Three of these, 120 degrees apart, carry the floor of a round vial rack above its base plate. That is 900 a year.

Measure radii from the rack's axis, along the middle of each piece, and heights from the base plate's upper face. The floor's underside is at height 50.5. It has two M3 threads through its 3 mm thickness, 26 mm apart, at radius 153. Vials stand on top of it, so nothing may rise above its upper face. Under each vial it has a 6 mm drain hole, and a ring of 25 of these, at radius 160, passes over the legs. The base has two countersunk M3 holes, also 26 mm apart, at radius 179; the screws come up from below and need nuts that can be reached from outside. A bottle holder fills the space out to radius 87, and the tray's rim stands at 209.

With a full rack and a needle piercing a vial at the edge, one leg carries 65 N downward. The rack gets wet, sometimes with dilute acid, and is lifted out by hand.

The upper screws lie 26 mm further in than the lower ones, so a Z of bent sheet joins them. Its upper flange points inward under the floor. Its foot points outward, where the nuts can be reached.

The web stands at radius 166 to 168, between the two rows of screws. From its middle the upper screws are 14 mm away and the lower ones 12. The worst bending is 65 × 14 = 910 N mm, and in a section 60 mm wide and 2 mm thick that gives 23 MPa. 5052-H32 yields at roughly eight times as much.

This alloy also bends at an inner radius equal to its thickness, and it stands damp. The leg is laser cut, bent twice, tumbled and powder coated. The four screw holes are 3.4 mm. Through the 2 mm flange an M3 × 5 screw ends level with the floor's upper face, so the vials stand flat.

Plain upper flanges on the three legs would shut four of the floor's drains and most of a fifth, and spilt acid would stand there. So the flange has five 6 mm holes at radius 160 about the rack's axis, at -8.8, -4, 0.8, 5.6 and 10.4 degrees from the leg's middle, counted anticlockwise from above; the last one breaks out at the flange's end. With all five in every leg, the three stay alike. The bending there is 65 × 7 = 455 N mm, and the 32 mm of width that remain carry it at 21 MPa. The holes end 1 mm from the bend and may pull slightly out of round, which does a drain no harm.

The model, in CadQuery:

```python
"""Rack leg. x is the radius along its middle, and the base plate's upper face lies at z = 347."""

import math
import cadquery as cq

TRAY_Z = 342
TRAY_T = 3
TRAY_TOP = TRAY_Z + TRAY_T
RACK_T = 2
RACK_FLOOR_T = 3
RACK_FLOOR = 400.5
LEG_R = 168
LEG_W = 60
LEG_FLANGE = 20
LEG_SCREW_Y = 13
LEG_FOOT_SCREW = 179
LEG_TOP_SCREW = 153
VIAL_DRAIN = 6
LEG_DRAIN_R = 160
LEG_DRAINS = (-8.8, -4, 0.8, 5.6, 10.4)  # degrees from the leg's middle; each leg lies under one or two of the floor's drains, and all three are alike
CLEAR = {2.5: 2.9, 3: 3.4, 4: 4.5, 5: 5.5}


def polar(r, angle):
    return r * math.cos(math.radians(angle)), r * math.sin(math.radians(angle))


low, high = TRAY_TOP + RACK_T, RACK_FLOOR - RACK_FLOOR_T - RACK_T
inner, outer = RACK_T, 2 * RACK_T  # bend radii

leg = (
    cq.Workplane("XZ")
    .moveTo(LEG_R - LEG_FLANGE, high)
    .lineTo(LEG_R - RACK_T - inner, high)
    .tangentArcPoint((inner, -inner))
    .lineTo(LEG_R - RACK_T, low + outer)
    .tangentArcPoint((outer, -outer))
    .lineTo(LEG_R + LEG_FLANGE - RACK_T, low)
    .lineTo(LEG_R + LEG_FLANGE - RACK_T, low + RACK_T)
    .lineTo(LEG_R + inner, low + RACK_T)
    .tangentArcPoint((-inner, inner))
    .lineTo(LEG_R, high + RACK_T - outer)
    .tangentArcPoint((-outer, outer))
    .lineTo(LEG_R - LEG_FLANGE, high + RACK_T)
    .close()
    .extrude(LEG_W / 2, both=True)
)

leg = (
    leg.faces(">Z")
    .workplane(origin=(0, 0, 0))
    .pushPoints([(r, s * LEG_SCREW_Y) for r in (LEG_FOOT_SCREW, LEG_TOP_SCREW) for s in (-1, 1)])
    .hole(CLEAR[3])
)
leg = (
    leg.faces(">Z")
    .workplane(origin=(0, 0, 0))
    .pushPoints([polar(LEG_DRAIN_R, angle) for angle in LEG_DRAINS])
    .hole(VIAL_DRAIN)  # the last breaks out at the flange's end
)

result = leg
```
